- One of two supports between a robot's curved chest and the touchscreen housing in front of it. It holds the housing and presses the screen forward against its window.
- Datum: the housing's front face, leaning back 15°; depths are behind it, heights from its middle.
- Housing: 194 mm high at the face, 3 mm walls. Going back, the top wall opens 3° and the bottom wall 15°. It must come off forward with its screen.
- Screen: its back lies 11 mm deep, 260 mm wide and 150 high, centred 11 mm up. It is pressed through soft pads, 10 mm across and 3 thick, squeezed 0.5 mm.
- Chest: roughly 30 mm deep near the top and 55 near the bottom.
- Sideways there is room from 93 mm, where a camera ends, to 130 mm, the screen's edge.
- A leaning person pushes with 140 N on the whole screen.
- 100 a year.

Its back has to match a double-curved chest, its ends two differently sloped walls, and its front a flat screen. Printing in nylon powder gives all three in one piece.

- **Bar:** 12 mm wide, centred 105 mm from the middle, between camera and screen edge. It follows the chest and stands up to 20 mm above it. The long curved back is the bonding face, so no screw pierces the chest.
- **Ends:** they lie flat against the housing's top and bottom walls. Each has a 4 mm hole, 7 mm deep, for a melted-in M3 thread. With two screws out of each cleat, the housing comes off forward.
- **Posts:** two, 12 × 14 mm and 120 mm apart, rise to one plane 13.5 mm behind the face. That leaves 2.5 mm for the 3 mm pads.

Even if one post took the whole 140 N, it would see 140 / 168 mm² = 0.8 MPa. The pads take up print tolerance and keep point loads off the glass.

The model, in CadQuery:

```python
"""Left cleat."""

import math
import cadquery as cq

BOND = 0.2
TORSO_ROWS = [(425, 210, 209, 208, 2.05, 2.05), (490, 202, 197, 209, 2.25, 2.1), (545, 200, 195, 211, 2.45, 2.1),
              (620, 204, 201, 212, 2.6, 2.15), (720, 210, 210, 209, 2.8, 2.15), (830, 211, 215, 201, 2.9, 2.15),
              (930, 207, 215, 191, 2.8, 2.15), (990, 202, 209, 184, 2.55, 2.15), (1026, 197, 201, 178, 2.4, 2.15),
              (1055, 192, 194, 172, 2.3, 2.15)]
SCREEN_AT, SCREEN_TILT, HOUSING, HOUSING_T = (217, 927), 15, (322, 292, 194), 3
HOUSING_DRAFT, UNDERSIDE_DRAFT, HOUSING_DEEP = 3, 15, 130
CLEAT_X, CLEAT_W, CLEAT_H = 105, 12, 20
SCREEN, SCREEN_UP, SCREEN_PAD, PAD_SQUEEZE, PAD_PITCH = (260, 150, 8), 11, (10, 3), 0.5, 120


def outline(x, y0, y1, z0, z1, n, mid, slope):
    """The outline across X at x: y0 to y1 wide at height mid, z0 to z1 high. n: fullness above and below. Both halves lean in by slope."""
    y, half, edges = (y0 + y1) / 2, (y1 - y0) / 2, []
    for high, power in zip((z1 - mid, z0 - mid), n):
        lean = min(slope * abs(high), 0.6 * half)
        turns = [k * math.pi / 400 for k in range(401)]
        rise = [abs(math.sin(t)) ** (2 / power) if 0 < k < 400 else 0 for k, t in enumerate(turns)]
        fine = [(y + (half - lean * r) * math.copysign(abs(math.cos(t)) ** (2 / power), math.cos(t)), mid + high * r) for t, r in zip(turns, rise)]
        run = [0]
        for a, b in zip(fine, fine[1:]):
            run.append(run[-1] + math.dist(a, b))
        between = []
        for k in range(1, 12):
            s = run[-1] * k / 12
            i = sum(d <= s for d in run) - 1
            between.append([u + (v - u) * (s - run[i]) / (run[i + 1] - run[i]) for u, v in zip(fine[i], fine[i + 1])])
        ways = [cq.Vector(0, -lean, way * high).normalized() * (run[-1] / 12) for way in (1, -1)]
        points = [cq.Vector(x, *p) for p in (fine[0], *between, fine[-1])]
        edges.append(cq.Edge.makeSpline(points, tangents=ways, parameters=list(range(13)), scale=False))
    return cq.Wire.assembleEdges(edges)


def even(rows):
    """Rows at even steps, on curves that pass through the given ones and never overshoot them."""
    steps = [math.hypot(b[0] - a[0], max(abs(v - u) for u, v in zip(a[1:5], b[1:5]))) for a, b in zip(rows, rows[1:])]
    rates = [[(v - u) / h for u, v in zip(a, b)] for a, b, h in zip(rows, rows[1:], steps)]
    slopes = [rates[0], *([2 * p * q / (p + q) if p * q > 0 else 0 for p, q in zip(a, b)] for a, b in zip(rates, rates[1:])), rates[-1]]
    out, count = [], 26
    for i in range(count):
        s, k = i * sum(steps) / (count - 1), 0
        while k < len(steps) - 1 and s > steps[k]:
            s, k = s - steps[k], k + 1
        t, h = s / steps[k], steps[k]
        out.append([(1 + 2 * t) * (1 - t) ** 2 * a + t * (1 - t) ** 2 * h * p + t * t * (3 - 2 * t) * b + t * t * (t - 1) * h * q
                    for a, b, p, q in zip(rows[k], rows[k + 1], slopes[k], slopes[k + 1])])
    return out


def skin(rows, wall, draft=1.5):
    """A smooth solid along X through rows (x, y0, y1, z0, z1, n above, n below, mid), less wall all round."""
    rows, wires = even(rows), []
    for k, row in enumerate(rows):
        a, b = rows[max(k - 1, 0)], rows[min(k + 1, len(rows) - 1)]
        rise = [math.hypot(1, (b[i] - a[i]) / (b[0] - a[0])) for i in range(1, 5)]
        sizes = [row[i + 1] + wall * rise[i] * (-1) ** i for i in range(4)]
        wires.append(outline(row[0], *sizes, row[5:7], row[7], math.tan(math.radians(draft)) * min(max(rise[:2]), 4)))
    return cq.Solid.makeLoft(wires)


UPRIGHT = cq.Plane(origin=(0, 0, 0), xDir=(0, 0, 1), normal=(0, 1, 0))
SCREEN_PLACE = (cq.Location((0, *SCREEN_AT)) * cq.Location((0, 0, 0), (0, 0, 1), 180)
                * cq.Location((0, 0, 0), (1, 0, 0), 90 - SCREEN_TILT))


def chest_under_housing():
    torso = skin([(z, -a, a, -back, front, *n, 0) for z, a, back, front, *n in TORSO_ROWS], -BOND / 2)
    return cq.Workplane(obj=torso.moved(SCREEN_PLACE.inverse * UPRIGHT.location))


def wall_draft(end):
    return math.radians(HOUSING_DRAFT if end > 0 else UNDERSIDE_DRAFT)


def wall_inside(end, z):
    """The inside of the tub's top (1) or bottom (-1) wall, at z."""
    a = wall_draft(end)
    return end * (HOUSING[2] / 2 - z * math.tan(a) - HOUSING_T / math.cos(a)), z


def screw_hole(end, chest):
    """In the top or bottom wall, halfway up the cleat."""
    a = wall_draft(end)
    wall = cq.Vector(0, end * HOUSING[2] / 2, 0)
    down = cq.Vector(0, end * math.sin(a), -math.cos(a))
    outward = cq.Vector(0, end * math.cos(a), math.sin(a))
    start = wall + cq.Vector(CLEAT_X, -2 * end * HOUSING_T, 0)
    inside = cq.Edge.makeLine(start, start + down * 200).intersect(chest.val())
    run = min((v.Center() - wall).dot(down) for v in inside.Vertices()) - CLEAT_H / 2
    seat = wall + cq.Vector(CLEAT_X, 0, 0) + down * run - outward * (HOUSING_T + 0.1)
    return cq.Workplane(cq.Plane(seat, (1, 0, 0), outward)).circle(2).extrude(7, both=True)


def make_left_cleat():
    """Bonded to the chest; the screen housing is screwed to its ends, and presses the touchscreen on its two posts."""
    chest = chest_under_housing()
    top = PAD_SQUEEZE - HOUSING_T - SCREEN[2] - SCREEN_PAD[1]
    bottom = -HOUSING_T - HOUSING_DEEP
    posts = (
        cq.Workplane("XY", origin=(CLEAT_X, SCREEN_UP, top))
        .rarray(1, PAD_PITCH, 1, 2)
        .rect(CLEAT_W, CLEAT_W + 2)
        .extrude(-3 * CLEAT_H)
    )
    cleat = (
        cq.Workplane("YZ", origin=(CLEAT_X - CLEAT_W / 2, 0, 0))
        .polyline([wall_inside(-1, bottom), wall_inside(1, bottom), wall_inside(1, top), wall_inside(-1, top)])
        .close()
        .extrude(CLEAT_W)
        .intersect(chest.translate((0, 0, CLEAT_H)))
        .union(posts)
        .cut(chest)
    )
    for end in (1, -1):
        cleat = cleat.cut(screw_hole(end, chest))
    return cleat


result = make_left_cleat()
```
